We need the main frame member of a small rubber track module, 100 a year. The datum is the fixed wheel axle's centre, midway between its wheels.

- A 24 mm sleeve for that axle passes right through the member.
- A slide, 25 mm wide and 30 mm high, telescopes inside. Its top is 28 mm above the datum and its back face 13 mm behind it.
- Two M8 flange bolts clamp the slide from behind, 13 mm above the datum. They stand 227 and 327 mm along, and must travel 60 mm back and 15 mm out.
- A lug on the slide, 425 mm along, must stop against the member's end after 60 mm.
- A tension lug with an 8 × 20 mm foot stands on top, 324 to 332 mm along.

A shock of 750 N acts 230 mm along, midway between axles 460 mm apart. Wheel hubs leave 42 mm of width. Customers weld steel cross members to it outdoors.

The slide has to run inside, and customers weld to the outside, so a standard rectangular tube in S235 does both jobs. I take 60 × 30 × 2 mm. Ordinary welded tube has a weld bead along its inside, and the slide has only 1 mm of play in the 26 mm between the walls, so the tube must be ordered with the inner bead removed. The shock bends it with 750 × 460 / 4 = 86,000 N·mm. With a slot in one wall the section modulus is about 4,800 mm³, which gives 18 MPa.

The tube is sawn to 395 mm, which puts its mouth 365 mm from the axle, where the slide's lug must stop. A 24.25 mm hole goes through both walls for the sleeve.

The back wall has two slots 9 mm wide. The bolts need 75 mm of travel; the slots give 76 mm between end centres, so the lug stops the slide before a bolt reaches the slot's end. Separate slots leave 15 mm of wall between them, and 18.5 mm at the mouth. Hole and slots are milled in one setting.

The model, in build123d:

```python
"""Beam. The origin is at its rear sawn end, in the middle of the section; the wheel axle's centre is at x = 30, and the back is +y."""

import math
from types import SimpleNamespace
from build123d import *

AXLE_SPACING = 460
TAKE_UP = 60  # travel of the slide back from where it stands
WEAR_TAKE_UP = 15  # the slots reach so far on, for a belt that has crept by up to 1.5%
BELT_T = 9
ARCH_Z = 201  # inner face of the top run, which the stiff belt holds above the wheels
ARCH_R = 350
CLEAT_H = 8
FIXED = SimpleNamespace(
    name="Fixed", wheel="Ribbed wheel", wheel_d=170, crown=0.5, edge_r=6, recess_d=134, hub_d=54, y=46, rim_w=42, hub_w=50,
    bearing=6202, bore=15, od=35, width=11, inner_d=21.4, seal_d=30.5, press=0.2,  # ball bearing 6202-2RS, tight in nylon that has taken up its moisture
    holder="Fixed boss", shaft_d=16, shoulder_d=20, sleeve_d=20, core_d=21,  # axle's seat and shoulder, spacer, bore round it
    bolt=8, pitch=1.25, tap_drill=6.8, head=(13, 5.3))  # ISO 4017 M8
TENSION = SimpleNamespace(
    name="Tension", wheel="Dished wheel", wheel_d=180, crown=1.5, edge_r=6, recess_d=148, hub_d=74, y=49, rim_w=44, hub_w=46,
    bearing=6204, bore=20, od=47, width=14, inner_d=28.6, seal_d=40.6, press=0.2,  # ball bearing 6204-2RS, tight in nylon that has taken up its moisture
    holder="Axle block", shaft_d=22, shoulder_d=28, sleeve_d=25, core_d=26,  # axle's seat and shoulder, spacer, bore round it
    bolt=10, pitch=1.5, tap_drill=8.5, head=(16, 6.4))  # ISO 4017 M10
END_FLOAT = 0.6  # the axle stands proud of the bearings, so the washer seats on it and no bearing is preloaded
WALL = 2
BEAM_H, BEAM_W, BEAM_R = 60, 30, 4
BEAM_L = 395
MOUTH_X = 135
SLIDE_H = 30
SLIDE_L = 230
BOSS_D = 24
BOSS_FLANGE_T = 3
WELD_PLAY = 0.25  # the boss in its holes
BLOCK_W = 30
BLOCK_AXLE_X = 18
CLAMP_SPACING, CLAMP_EDGE = 100, 15  # between the bolts, and from the slide's tail
CLAMP_HOLE = 9
SLOT_OVERRUN = 1  # past the slide's inner stop
INNER_Z = CLEAT_H + BELT_T
FIXED.x, TENSION.x = -AXLE_SPACING / 2, AXLE_SPACING / 2
for hub in (FIXED, TENSION):
    hub.z = INNER_Z + hub.wheel_d / 2
    hub.arch = math.degrees(math.acos(1 - (ARCH_Z - INNER_Z - hub.wheel_d) / (ARCH_R - hub.wheel_d / 2)))
    hub.arch_run = (ARCH_R - hub.wheel_d / 2) * math.sin(math.radians(hub.arch))
    hub.spacer_l = hub.hub_w - 2 * hub.width
    hub.bearing_y = hub.y - hub.hub_w / 2
    hub.end_y = hub.y + hub.hub_w / 2 + END_FLOAT
FIXED.back_y, FIXED.front_y = BEAM_W / 2 + BOSS_FLANGE_T, FIXED.bearing_y  # the faces of boss and block, from the beam's middle
TENSION.back_y = TENSION.front_y = BLOCK_W / 2
BEAM_Z = FIXED.z
BEAM_END_X = MOUTH_X - BEAM_L
BEAM_AXLE_X = FIXED.x - BEAM_END_X
SLIDE_Z = BEAM_Z + BEAM_H / 2 - WALL - SLIDE_H / 2
NOSE_X = TENSION.x - BLOCK_AXLE_X
TAIL_X = NOSE_X - SLIDE_L
CLAMPS = {"tail": CLAMP_EDGE, "mouth": CLAMP_EDGE + CLAMP_SPACING}  # from the slide's tail
SLOT_RUN = SLOT_OVERRUN + TAKE_UP + WEAR_TAKE_UP
SLOT_STARTS = [TAIL_X + x - TAKE_UP - SLOT_OVERRUN - BEAM_END_X for x in CLAMPS.values()]  # from the beam's end


def box_tube(width, height, radius, length):
    """Hollow section along x from 0."""
    with BuildPart() as tube:
        with BuildSketch(Plane.YZ):
            RectangleRounded(width, height, radius)
            RectangleRounded(width - 2 * WALL, height - 2 * WALL, radius - WALL, mode=Mode.SUBTRACT)
        extrude(amount=length)
    return tube.part


tube = box_tube(BEAM_W, BEAM_H, BEAM_R, BEAM_L)
with BuildPart() as beam:
    add(tube)
    with Locations(Plane.XZ), Locations((BEAM_AXLE_X, 0)):
        Hole((BOSS_D + WELD_PLAY) / 2)
    with BuildSketch(Plane.XZ), Locations(*[(x + SLOT_RUN / 2, SLIDE_Z - BEAM_Z) for x in SLOT_STARTS]):
        SlotCenterToCenter(SLOT_RUN, CLAMP_HOLE)
    extrude(amount=-BEAM_W / 2, mode=Mode.SUBTRACT)

result = beam.part
```
